- Hinges a robot's forearm to its lower arm and holds the drive that rolls the forearm.
- Datum: elbow axis at the middle plane; x forward, y left, z up.
- Elbow: two tapered bearings, 140 outside and 32 wide, start at y = ±50; seals follow. The lower arm's ears stand 204 apart.
- Tie rod: eye 64 wide, 60 in radius, on a 60 mm pin at x = −460, z = 0; 116 kN at peak.
- Forearm axis, at z = 300: bearing 240 × 38 and seal behind x = 238; reducer with a 280 pilot, its flange bolted at x = −272.
- Motor: 130 square, pilot 110, face at x = −172, axis at y = −225, pointing forward.
- Gears of 336 and 126 mm run in oil behind the reducer, back to x = −348.
- Load: 500 kg at x = 1,425, and a 350 kg forearm.
- Cables enter from below and leave on both sides.
- Outside: dust, spray. 150 a year.

Three shafts and a lever must keep their places to one another, so they share one casting. Ductile iron, sand-cast on its side with cores, gives gear room, cable way and lever at once. The bores of each axis are bored in line.

Below, a tongue carries the elbow bearings. It is 190 mm wide over its milled faces, 180 mm across, which leave 7 mm to each ear of the lower arm. The cast skin round them stands 3 mm proud and leaves only 4 mm. It is hollow, and two 50 mm ports let the cables out.

The lever runs back under the gearbox, which stiffens it, so only about 110 mm before the pin stand free. There it splits into two ears. The thinner one is 30 mm thick at the pin's bore, and half of 116 kN stresses it by about 35 MPa.

The gear room is open to the rear at x = −362, where a cover closes it and everything inside can be reached. The lobe in front of the pinion is cored out to a 26 mm wall, to avoid a heavy lump of iron.

CAD program (build123d, mm):

```python
"""Elbow housing."""

import functools
import math
from typing import NamedTuple
from build123d import *

CRANK_LENGTH = 460
TUBE_Z = 300
DRAFT, STOCK = 1.5, 3  # castings: degrees, and machining stock
METRIC = {3: (0.5, 3.4, 5.5, 6.5, 2.5), 4: (0.7, 4.5, 7, 8, 3), 5: (0.8, 5.5, 8.5, 10, 4), 6: (1, 6.6, 10, 11, 5), 8: (1.25, 9, 13, 15, 6),
          10: (1.5, 11, 16, 18, 8), 12: (1.75, 13.5, 18, 20, 10), 14: (2, 15.5, 21, 24, 12), 16: (2, 17.5, 24, 26, 14), 20: (2.5, 22, 30, 33, 17)}
DOWEL = (8, 20)
ZERO_PIN = 8
RECESS = (5.4, 1.55)  # for a 2 mm O-ring round a pilot: on its diameter, and deep
RING_LEAD = 4
RING_SLOPE = 30
CIRCLIPS = {"DIN 472 80": (80, 83.5, 2.5, 7), "DIN 472 52": (52, 55, 2, 4.7), "DIN 471 50": (50, 47, 2, 5.1)}  # seat, groove, thickness, breadth


def housing(bearing):
    """The bore, M7 or N7, that grips a bearing's outer ring."""
    return bearing[1] - (0.015 if bearing[1] < 60 else 0.03 if bearing[1] < 100 else 0.04)


def light_seat(bearing):
    """The bore, K7, of a ball bearing whose inner ring is tight: the outer ring finds its own place along it."""
    return bearing[1] - 0.01


def ring(diameter, count, first=0):
    return [(diameter / 2 * math.cos(a), diameter / 2 * math.sin(a)) for a in (math.radians(first + 360 * k / count) for k in range(count))]


def polar(radius, angle):
    return radius * math.cos(math.radians(angle)), radius * math.sin(math.radians(angle))


def grid(width, height):
    return [(a * width / 2, b * height / 2) for a, b in ((1, 1), (-1, 1), (-1, -1), (1, -1))]


def both_sides(points):
    return [*points, *((a, -b, *radius) for a, b, *radius in reversed(points) if b)]


def between(screws):
    """The place on a screw circle's first axis, midway between two screws."""
    return round(math.hypot(*screws[0]), 1), 0


class Motor(NamedTuple):
    square: float
    flange: float
    length: float
    cap: tuple  # encoder cap: diameter, length
    pilot: float
    circle: float
    screw: int
    shaft: tuple  # diameter, length
    key: tuple  # DIN 6885: width, top from the axis
    rotor: float
    centre: tuple  # the shaft's tapped centre hole, DIN 332: size, depth


WRIST_MOTOR = Motor(130, 14, 185, (86, 60), 110, 145, 8, (24, 55), (8, 15), 80, (8, 19))
MODULE = 3
TEETH = {"pinion 1": 26, "gear 1": 90, "pinion 4": 40, "gear 4": 110, "pinion 5": 30, "idler": 66, "gear 5": 62}


def centres(a, b):
    return MODULE * (TEETH[a] + TEETH[b]) / 2


ELBOW_BEARING = (90, 140, 32)
ELBOW_SHOULDER = 50
END_CAP, END_CAP_Y = (121, 125, 12), 37  # keeps the grease in behind each bearing
EAR_IN = 36
EAR_OUT = 75
EAR_R = 58
ROD_SEAL = (60, 80, 7)
PIN_SEAT, PIN_FLANGE, PIN_SCREWS = 66, 98, ring(79, 4, 45)
TUBE_R, TUBE_FRONT, TONGUE_Y = 138, 238, 95
GEARBOX_R = 200
LOBE_R = 114
LOBE_Y = -centres("pinion 4", "gear 4")
GEARBOX_BACK = -362
MOTOR_4_X = -172
TONGUE = [(188, 230), (118, -30, 90), (40, -100, 90), (-60, -92, 90), (-105, -EAR_R, 40), (-CRANK_LENGTH - EAR_R, -EAR_R, 56),
          (-CRANK_LENGTH - EAR_R, EAR_R, 56), (-352, 66, 40), (-320, 230)]
SEAT_4 = -272
CASE_4 = 280
FLANGE_4 = 340
RING_4 = ring(312, 12, 15)
PINION_BEARING, PINION_BEARING_X, PINION_BOSS = (50, 80, 16), -300, -324  # 6010
TUBE_BEARING = (160, 240, 38)
GEARBOX_DOWELS = both_sides([(0, 186)])
ZERO_4_X = 226
GEARBOX_LAND = 14  # from the cover's edge to its screws
GEARBOX_FLANK = polar((GEARBOX_R + LOBE_R) / 2 - GEARBOX_LAND, math.degrees(math.acos((GEARBOX_R - LOBE_R) / LOBE_Y)))  # the screw in the middle of a straight flank
GEARBOX_SCREWS = both_sides([*(polar(GEARBOX_R - GEARBOX_LAND, 36 * k) for k in range(4)), (LOBE_Y / 2 + GEARBOX_FLANK[0], GEARBOX_FLANK[1]), (LOBE_Y - 66, 78), (LOBE_Y - 102, 0)])
WAYS = {"+X": ((1, 0, 0), (0, 1, 0)), "-X": ((-1, 0, 0), (0, 1, 0)), "+Y": ((0, 1, 0), (1, 0, 0)), "-Y": ((0, -1, 0), (1, 0, 0)),
        "+Z": ((0, 0, 1), (1, 0, 0)), "-Z": ((0, 0, -1), (1, 0, 0))}


def facing(way, x=0, y=0, z=0):
    """The plane through x, y, z that looks that way."""
    return Plane((x, y, z), x_dir=WAYS[way][1], z_dir=WAYS[way][0])


def across(side, y, x=0, z=0):
    """The plane at y that looks to the left (side 1) or to the right (side -1)."""
    return facing("+Y" if side > 0 else "-Y", x, y, z)


def outline(corners):
    """A closed wire through corners (a, b), rounded where they are (a, b, radius)."""
    points, runs = [Vector(*c[:2]) for c in corners], []
    for k, (p, c) in enumerate(zip(points, corners)):
        if len(c) < 3:
            runs.append((p, None, p))
            continue
        back, on = (points[k - 1] - p).normalized(), (points[(k + 1) % len(points)] - p).normalized()
        half = math.radians(back.get_angle(on)) / 2
        leg = c[2] / math.tan(half)
        runs.append((p + back * leg, p + (back + on).normalized() * (c[2] / math.sin(half) - c[2]), p + on * leg))
    edges = []
    for run, following in zip(runs, runs[1:] + runs[:1]):
        edges += [Edge.make_three_point_arc(*run)] if run[1] else []
        edges.append(Edge.make_line(run[2], following[0]))
    return Wire(edges)


def hull(a0, r0, a1, r1):
    """The wire round two circles on the first axis, a0 < a1."""
    turn = math.degrees(math.acos((r0 - r1) / (a1 - a0)))
    p, q = Vector(a0, 0) + Vector(*polar(r0, turn)), Vector(a1, 0) + Vector(*polar(r1, turn))
    low_p, low_q = Vector(p.X, -p.Y), Vector(q.X, -q.Y)
    return Wire([Edge.make_three_point_arc(p, (a0 - r0, 0), low_p), Edge.make_line(low_p, low_q),
                 Edge.make_three_point_arc(low_q, (a1 + r1, 0), q), Edge.make_line(q, p)])


def oblong(width, height, radius, at=(0, 0)):
    return outline([(at[0] + a, at[1] + b, radius) for a, b in grid(width, height)])


def disc(diameter, at=(0, 0)):
    return Wire.make_circle(diameter / 2, Plane(at))


def prism(wire, plane, length, taper=0, edge=0):
    """The wire drawn on the plane and extruded, with draft, and with its far edge rounded."""
    with BuildPart() as part:
        extrude(Face(plane * wire), amount=abs(length), dir=plane.z_dir * math.copysign(1, length), taper=taper)
        if edge:
            fillet(part.faces().sort_by(Axis(plane.origin, plane.z_dir))[-1 if length > 0 else 0].edges(), edge)
    return part.solid()


def slab(wire, y0, y1, taper=0, edge=0):
    """A side view (x, z) extruded from y0 to y1."""
    return prism(wire, facing("-Y", y=y0), y0 - y1, taper, edge)


def block(x0, x1, y0, y1, z0, z1):
    return Solid.make_box(abs(x1 - x0), abs(y1 - y0), abs(z1 - z0), Plane((min(x0, x1), min(y0, y1), min(z0, z1))))


def peg(plane, diameter, length):
    return Solid.make_cylinder(diameter / 2, abs(length), plane.offset(min(length, 0)))


def spun(corners, plane=Plane.XY):
    """A half section (radius, height) revolved about the plane's normal."""
    return plane * Solid.revolve(Face(Plane.XZ * outline(corners)), 360, Axis.Z)


class Flat(NamedTuple):
    """A face milled down to the plane, inside an outline."""
    name: str
    at: Plane
    edge: Wire
    over: float = STOCK
    hole: float = 0  # a cored hole in its middle

    def solids(self):
        return [prism(self.edge, self.at, self.over + 2)]


class Seat(NamedTuple):
    """A bore with a lead-in at the angle of slope, opened out from a smaller one; back: cut from behind with a side cutter."""
    name: str
    at: Plane
    d: float
    depth: float
    rough: float = 0
    lead: float = 1
    over: float = 0
    back: bool = False
    slope: float = 45

    def solids(self):
        r, top, flare = self.d / 2, self.over + 1, self.lead * math.tan(math.radians(self.slope))
        mouth = [(r, -self.lead), (r + flare, 0), (r + flare, top)] if self.lead else [(r, top)]
        return [spun([(0, top), (0, -self.depth), (r, -self.depth), *mouth], self.at)]


class Holes(NamedTuple):
    """Drilled holes; tapped (at the thread's major diameter) to the depth of thread, reamed, or with a counterbore (diameter, depth)."""
    name: str
    at: Plane
    points: list
    d: float
    depth: float
    thread: float = 0
    sink: tuple = ()
    ream: bool = False
    over: float = 0
    fine: float = 0

    @property
    def pitch(self):
        return self.fine or METRIC[self.d][0]

    @property
    def drill(self):
        return round(self.d - self.pitch, 2) if self.thread else round(self.d - 0.3, 1) if self.ream else self.d

    def solids(self):
        r, core, top = self.d / 2, self.drill / 2, self.over + 1
        full = self.thread or self.depth - 0.5 * self.ream
        wall = [(core, -self.depth), (core, -full), (r, -full)] if core < r else [(r, -self.depth)]
        mouth = [(r, -self.sink[1]), (self.sink[0] / 2, -self.sink[1]), (self.sink[0] / 2, top)] if self.sink else [(r, top)]
        hole = spun([(0, top), (0, -self.depth - 0.6 * core), *wall, *mouth])
        return [self.at.location * Pos(p) * hole for p in self.points]


class Groove(NamedTuple):
    """A groove in a bore or round a shaft, from the plane outward."""
    name: str
    at: Plane
    sizes: tuple  # diameter of the seat, of the groove, and its width

    def solids(self):
        seat, floor, width = self.sizes
        return [spun([(d / 2, z) for d, z in ((floor, 0), (floor, width), (2 * seat - floor, width), (2 * seat - floor, 0))], self.at)]


def clip_groove(at, clip):
    seat, floor, thick, _ = CIRCLIPS[clip]
    return Groove("circlip groove", at, (seat, floor, thick + 0.15))


def sealed(name, at, d, depth, rough=0):
    """A pilot bore with the recess of an O-ring at its mouth."""
    return [Seat("O-ring recess", at, d + RECESS[0], RECESS[1], rough, 0), Seat(name, at.offset(-RECESS[1]), d, depth - RECESS[1], rough, 0.3)]


def ring_bore(name, at, d, depth):
    """A cored bore that an O-ring is pushed into."""
    return Seat(name, at, d, depth, d - 2 * STOCK, RING_LEAD, slope=RING_SLOPE)


def tapped(name, at, points, size, thread, over=0):
    return Holes(name, at, points, size, thread + 2 * METRIC[size][0], thread, over=over)


def dowel_seat(at, *points):
    return Holes("dowel seat", at, list(points), DOWEL[0], 12, ream=True)


def zero_hole(at, depth, point=(0, 0)):
    return Holes("mastering hole", at, [point], ZERO_PIN, depth, ream=True, over=2)


def machine(features):
    """Takes the features out of the part being built."""
    holes = [solid for feature in features if isinstance(feature, Holes) for solid in feature.solids()]
    for solids in [*(feature.solids() for feature in features if not isinstance(feature, Holes)), holes]:
        if solids:
            add(solids, mode=Mode.SUBTRACT)


def fork_cuts(name, well=32):
    """The bores for a tie rod pin, whose flange is on the right."""
    right, left = across(-1, -EAR_OUT, -CRANK_LENGTH), across(1, EAR_OUT, -CRANK_LENGTH)
    return [Flat(f"{name} face", right, disc(112)), Seat("pin flange recess", right, PIN_FLANGE + 2, EAR_OUT - PIN_SEAT),
            Seat("pin bore", across(-1, -PIN_SEAT, -CRANK_LENGTH), ROD_SEAL[0], PIN_SEAT + EAR_OUT + 1),
            tapped("pin screws", across(-1, -PIN_SEAT, -CRANK_LENGTH), PIN_SCREWS, 8, 16), Flat("lock nut face", left, disc(84), well)]


def tube(way, x, y=0):
    return facing(way, x, y, TUBE_Z)


def gearbox_outline(inset=0):
    return hull(LOBE_Y, LOBE_R - inset, 0, GEARBOX_R - inset)


ELBOW_PORT, TUBE_BORE = (-165, 70), 50
LOBE_WALL, LOBE_ROOM, SEAT_RING_4 = 26, (280, -288, -232), [(192, -300), (192, -272), (172, -250), (172, -220)]
TUBE_BOSSES, TUBE_PADS = [(20, -106, 100), (118, -106, 100), (16, -134, 58)], [(145, -38), (146, -8), (176, 2)]  # heights from the forearm line


@functools.cache
def elbow_skin():
    with BuildPart() as skin:
        add(prism(gearbox_outline(), tube("+X", GEARBOX_BACK - STOCK), 158, edge=26))
        add(spun([(0, -260), (GEARBOX_R - 12, -260), (GEARBOX_R - 12, -213, 14), (TUBE_R - 1, -184, 30), (TUBE_R - 1, 190, 100), (TUBE_R + 2, 215, 20),
                  (TUBE_R + 2, TUBE_FRONT + STOCK), (0, TUBE_FRONT + STOCK)], tube("+X", 0)))
        add(spun([(0, -215), (100, -215), (100, -192, 5), (0, -192)], tube("+X", 0, LOBE_Y)))
        add(prism(oblong(WRIST_MOTOR.square + 4, WRIST_MOTOR.square + 4, 18), tube("+X", MOTOR_4_X + STOCK, LOBE_Y), -30))
        with BuildPart(mode=Mode.PRIVATE) as tongue:
            for side in (-1, 1):
                add(slab(outline(TONGUE), 0, side * (TONGUE_Y + STOCK), DRAFT, 10))
            plan = outline(both_sides([(300, 120), (-130, 120), (-395, EAR_OUT + STOCK), (-600, EAR_OUT + STOCK)]))
            add(prism(plan, Plane.XY.offset(-200), 500), mode=Mode.INTERSECT)
        add(tongue.part)
        for x, y, z in TUBE_BOSSES:
            add(spun([(0, -46), (18, -46), (14, 0), (0, 0)], facing("-Y", x, y, TUBE_Z + z)))
        add(slab(oblong(66, 76, 14, (160, TUBE_Z - 17)), -100, -143, 6))
    return skin.solid()


@functools.cache
def elbow_room():
    with BuildPart() as room:
        add(slab(outline([(160, 230), (98, -18, 70), (30, -78, 70), (-150, -36, 30), (-300, -36, 20), (-300, 100, 20), (-264, 102, 10), (-250, 132, 12), (-182, 134, 10), (-150, 230)]), -62, 62))
        add(Rot(0, 15, 0) * prism(oblong(104, 215, 50, (0, -5)), facing("+X", 20), 150))
        add(peg(facing("+Y", y=-120), 186, 240) - block(-200, 200, -END_CAP_Y, END_CAP_Y, -200, 200), mode=Mode.SUBTRACT)
        add(peg(facing("+Y", y=-115), END_CAP[1] - 2 * STOCK, 230))
        add(slab(outline([(60, -125), (60, -20), (-330, -20, 30), (-392, 30, 30), (-392, 85), (-540, 85), (-540, -125)]), -EAR_IN, EAR_IN))
        add(spun([(0, GEARBOX_BACK - 20), (173, GEARBOX_BACK - 20), (173, SEAT_4 - STOCK), (CASE_4 / 2 - STOCK, SEAT_4 - STOCK), (CASE_4 / 2 - STOCK, -246),
                  (144, -246), (144, -212, 5), (116, -196, 20), (116, TUBE_FRONT + 20), (0, TUBE_FRONT + 20)], tube("+X", 0)))
        add(prism(hull(LOBE_Y, 91, -60, 122), tube("+X", GEARBOX_BACK - 18), PINION_BOSS - GEARBOX_BACK + 18))
        add(spun([(0, -330), (34, -330), (34, -290), (66, -290, 8), (66, -215, 8), (52, -205), (52, MOTOR_4_X + 20), (0, MOTOR_4_X + 20)], tube("+X", 0, LOBE_Y)))
        wide, back, front = LOBE_ROOM
        lobe = prism(gearbox_outline(LOBE_WALL), tube("+X", back), front - back) & peg(tube("+X", back, LOBE_Y), wide, front - back)
        add(lobe - spun([(0, SEAT_RING_4[0][1]), *SEAT_RING_4, (0, SEAT_RING_4[-1][1])], tube("+X", 0)))
        for side in (-1, 1):  # cable ports
            add(peg(across(side, 0, *ELBOW_PORT), TUBE_BORE, 125))
    return room.solid()


def elbow_cuts():
    back, front, motor = tube("-X", GEARBOX_BACK), tube("+X", TUBE_FRONT), tube("+X", MOTOR_4_X, LOBE_Y)
    cuts = [Flat("cover face", back, gearbox_outline(-6)), Seat("flange recess", tube("-X", SEAT_4 - STOCK), FLANGE_4 + 4, STOCK, CASE_4 - 2 * STOCK, 0),
            ring_bore("reducer bore", tube("-X", SEAT_4), CASE_4, 27), tapped("reducer screws", tube("-X", SEAT_4), RING_4, 12, 23),
            Seat("pinion bearing seat", tube("-X", PINION_BOSS, LOBE_Y), light_seat(PINION_BEARING), PINION_BEARING_X - PINION_BOSS, 68),
            clip_groove(tube("-X", PINION_BEARING_X - PINION_BEARING[2], LOBE_Y), "DIN 472 80"),
            tapped("cover screws", back, GEARBOX_SCREWS, 8, 18), dowel_seat(back, *GEARBOX_DOWELS), dowel_seat(tube("-X", SEAT_4), between(RING_4)),
            zero_hole(facing("+Z", ZERO_4_X, 0, TUBE_Z + TUBE_R + 2), 10),
            Flat("front face", front, disc(290), hole=232), Seat("bearing and seal bore", front, light_seat(TUBE_BEARING), 56, 232),
            Flat("motor face", motor, oblong(160, 160, 41), hole=104), *sealed("motor pilot", motor, WRIST_MOTOR.pilot, 10, 104), tapped("motor screws", motor, ring(WRIST_MOTOR.circle, 4, 45), 8, 18),
            *(tapped("dress holes", facing("-Y", 0, y, TUBE_Z), [(x, z)], 10, 12) for x, y, z in TUBE_BOSSES), tapped("dress holes", facing("-Y", 0, -143, TUBE_Z), TUBE_PADS, 8, 12), *fork_cuts("lever")]
    for side in (-1, 1):
        ear, cored = across(side, side * TONGUE_Y), END_CAP[1] - 2 * STOCK
        cuts += [Flat("tongue face", ear, disc(180), hole=cored), Seat("elbow bearing seat", ear, housing(ELBOW_BEARING), TONGUE_Y - ELBOW_SHOULDER, cored),
                 Seat("end cap bore", across(side, side * ELBOW_SHOULDER), housing(END_CAP), ELBOW_SHOULDER - END_CAP_Y + 0.5, cored, 0.5)]
    return cuts


with BuildPart() as elbow:
    add(elbow_skin())
    add(elbow_room(), mode=Mode.SUBTRACT)
    machine(elbow_cuts())

result = elbow.part
```
